The front cover of an air cylinder closes the bore and guides the piston rod. Distances run inward from its outer face.

- The housing seat is 26 mm across to 5.3 mm, then narrows at 30° to the 25 mm bore.
- A DIN 472 26 x 1.2 ring holds the outer face.
- The rod is 9.96 mm across and slides at up to 500 mm/s, greased.
- Seals to house: a rod lip seal, 10 x 14 x 2.8 mm, and an O-ring, 23.5 x 1.5 mm.
- An elastic stop ring, 18.9 mm across and 3 mm thick, has a bead 19.8 mm across and 0.75 mm high. Its free face must lie at 15 mm, 1.5 mm proud.
- Air enters through a 3 mm hole in the bore wall, centred at 8.5 mm.
- Pressure is 10 bar; estimated stop load 3.9 kN.
- Make 20,000 a year.

Rod bearing, seal grooves and seat must share one axis, so all are turned in one chucking from 6061-T6 bar. Only the outer face needs a second. The piece is chromated.

The flange is 6 mm long and ends in a cone that matches the housing. Behind it the body drops to a 22 mm spigot, leaving a 1.5 mm space around it for the incoming air. Total length is 13.5 mm, with the stop ring standing 1.5 mm beyond. Its pocket is 19 mm at the mouth and 20 mm at the floor, so the bead snaps in.

The O-ring groove root is 23.6 mm, which squeezes the cord by 20%. Outside it, a 1.8 mm land bears on the retaining ring. Shear there is 3,900 / (π × 23.6 × 1.8) = 29 MPa. Behind the lip seal, about 6.8 mm of plain 10 mm bore guides the rod without a separate bush.

CAD program (FreeCAD, mm):

```python
"""Collar. Front cover and piston rod bearing. z = 0 is the outer face. Air passes round the spigot."""

from math import radians, tan

import FreeCAD as App
import Part
from FreeCAD import Vector

BORE = 25
ROD_D = 10
LEAD_ANGLE = 30  # lead-ins for seals, from the axis
CHAMFER = 0.3
SEAT_D = 26
COVER_PLAY = 0.06
COVER_D = SEAT_D - COVER_PLAY
STEP_L = (SEAT_D - BORE) / 2 / tan(radians(LEAD_ANGLE))  # the cone between seat and bore
COLLAR_L, COLLAR_FLANGE_L, COLLAR_SPIGOT_D = 13.5, 6, 22
GASKET_GROOVE_D, GASKET_GROOVE_W = 23.6, 2
COLLAR_GASKET_AT = 1.8
COLLAR_LIP_D, COLLAR_LIP_L = 10.5, 1.5
ROD_SEAL_GROOVE_D, ROD_SEAL_GROOVE_W = 14, 3.2
POCKET_D, POCKET_DEPTH, UNDERCUT_D, UNDERCUT_W = 19, 1.5, 20, 0.8  # holds a bumper
ROD_CHAMFER = 0.5


def sunk(at, direction, d, depth=COLLAR_L, sink=None):
    """A hole with a 90 degree chamfer at its mouth, to cut away; without a depth it goes through."""
    mouth_r = sink / 2 if sink else d / 2 + CHAMFER
    hole = Part.makeCylinder(d / 2, depth, at, direction)
    return hole.fuse(Part.makeCone(mouth_r, d / 2, mouth_r - d / 2, at, direction))


def turned(points):
    """A round piece, from its (radius, z) corners."""
    corners = [Vector(x, 0, z) for x, z in points]
    face = Part.Face(Part.makePolygon(corners + corners[:1]))
    return face.revolve(Vector(0, 0, 0), Vector(0, 0, 1), 360)


def groove(root_d, outer_d, at, width):
    """The ring to cut for a groove that starts at z = at."""
    return turned([(root_d / 2, at), (outer_d / 2, at), (outer_d / 2, at + width), (root_d / 2, at + width)])


def bumper_pocket(face_z):
    """The undercut pocket in a cover's inner face, to cut away."""
    r, floor = POCKET_D / 2, face_z - POCKET_DEPTH
    return turned([(0, floor), (UNDERCUT_D / 2, floor), (UNDERCUT_D / 2, floor + UNDERCUT_W), (r, floor + UNDERCUT_W),
                   (r, face_z - CHAMFER), (r + CHAMFER, face_z), (0, face_z)])


def cover_flange(length):
    """(Radius, z) corners of a cover's flange; its cone matches the step in the body."""
    r = COVER_D / 2
    return [(0, 0), (r - CHAMFER, 0), (r, CHAMFER), (r, length - STEP_L), (r - (SEAT_D - BORE) / 2, length)]


r = COLLAR_SPIGOT_D / 2
collar = turned([*cover_flange(COLLAR_FLANGE_L), (r, COLLAR_FLANGE_L), (r, COLLAR_L - CHAMFER), (r - CHAMFER, COLLAR_L), (0, COLLAR_L)])
collar = collar.cut(groove(GASKET_GROOVE_D, SEAT_D, COLLAR_GASKET_AT, GASKET_GROOVE_W))
collar = collar.cut(bumper_pocket(COLLAR_L))
collar = collar.cut(sunk(Vector(0, 0, COLLAR_L - POCKET_DEPTH), Vector(0, 0, -1), ROD_D, sink=ROD_D + 2 * ROD_CHAMFER))
collar = collar.cut(groove(0, ROD_SEAL_GROOVE_D, COLLAR_LIP_L, ROD_SEAL_GROOVE_W))
collar = collar.cut(sunk(Vector(0, 0, 0), Vector(0, 0, 1), COLLAR_LIP_D, COLLAR_LIP_L))

result = collar.removeSplitter()
Part.show(result)
```
